Close the tail of a linear axis body, 120 wide and 60.5 high with 2 mm chamfers on top, and tie its parts together there; 600 a year. From the underside and centreline, threads wait in the end face: M4 in the base, 47.5 out and 5.5 high; M4 in the bearing block, 30 out at 16 and 46 high; M3 in the side covers, 55 out at 46 and 55 high. A spring-loaded slide in the block presses outward with about 20 N at the end of its travel and has to be kept in. A band is clamped on top of the slide, its underside 60.4 high; band and clamp can reach up to 1.5 mm past the body's end. The face is wiped and knocked in handling.

It is a flat closing plate with ten holes, so I laser cut it from 5 mm 6061-T6, drill and countersink it in a jig, and anodise it to match the body.

All the screws are countersunk, which leaves nothing to catch on outside. An M4 head sinks 2.2 mm and leaves 2.8 mm of plate under it, ample for a slide that presses with 20 N.

The height is the one size that matters. At 60.5, flush with the body, the plate would catch the band as it moves outward. I stop it at 60, which leaves 0.4 under the band. The top corners have 1.5 mm chamfers, so that they follow the body's own chamfer at this lower height, and the bottom corners have 1 mm.

The part in CadQuery (millimetres):

```python
"""End plate."""

import cadquery as cq

BODY_W = 120
BODY_H = 60.5
BODY_CHAMFER = 2
PORT_Y = 55
PORT_Z = (46, 55)
END_PLATE_T = 5
END_PLATE_H = 60  # just under the band, so that the tail clamp can ride over it
SCREW_Z = 31
BUFFER_Y = 30
BUFFER_Z = 46
BLOCK_HOLES = [(s * BUFFER_Y, z) for z in (BUFFER_Z, 2 * SCREW_Z - BUFFER_Z) for s in (-1, 1)]
BASE_END_HOLES = [(s * 47.5, 5.5) for s in (-1, 1)]
PORT_HOLES = [(s * PORT_Y, z) for z in PORT_Z for s in (-1, 1)]
PLATE_CHAMFER = 1
CLEAR = {3: 3.4, 4: 4.5, 5: 5.5, 6: 6.6}
COUNTERSUNK = {3: (6.72, 1.86), 4: (8.96, 2.48)}  # ISO 10642: head, height


plate = (
    cq.Workplane("XY")
    .box(END_PLATE_T, BODY_W, END_PLATE_H, centered=(False, True, False))
    .edges("|X and >Z")
    .chamfer(BODY_CHAMFER + END_PLATE_H - BODY_H)
    .edges("|X and <Z")
    .chamfer(PLATE_CHAMFER)
)
for size, places in ((4, BLOCK_HOLES + BASE_END_HOLES), (3, PORT_HOLES)):
    plate = (
        plate.faces(">X")
        .workplane(origin=(END_PLATE_T, 0, 0))
        .pushPoints(places)
        .cskHole(CLEAR[size], COUNTERSUNK[size][0], 90)
    )

result = plate
```
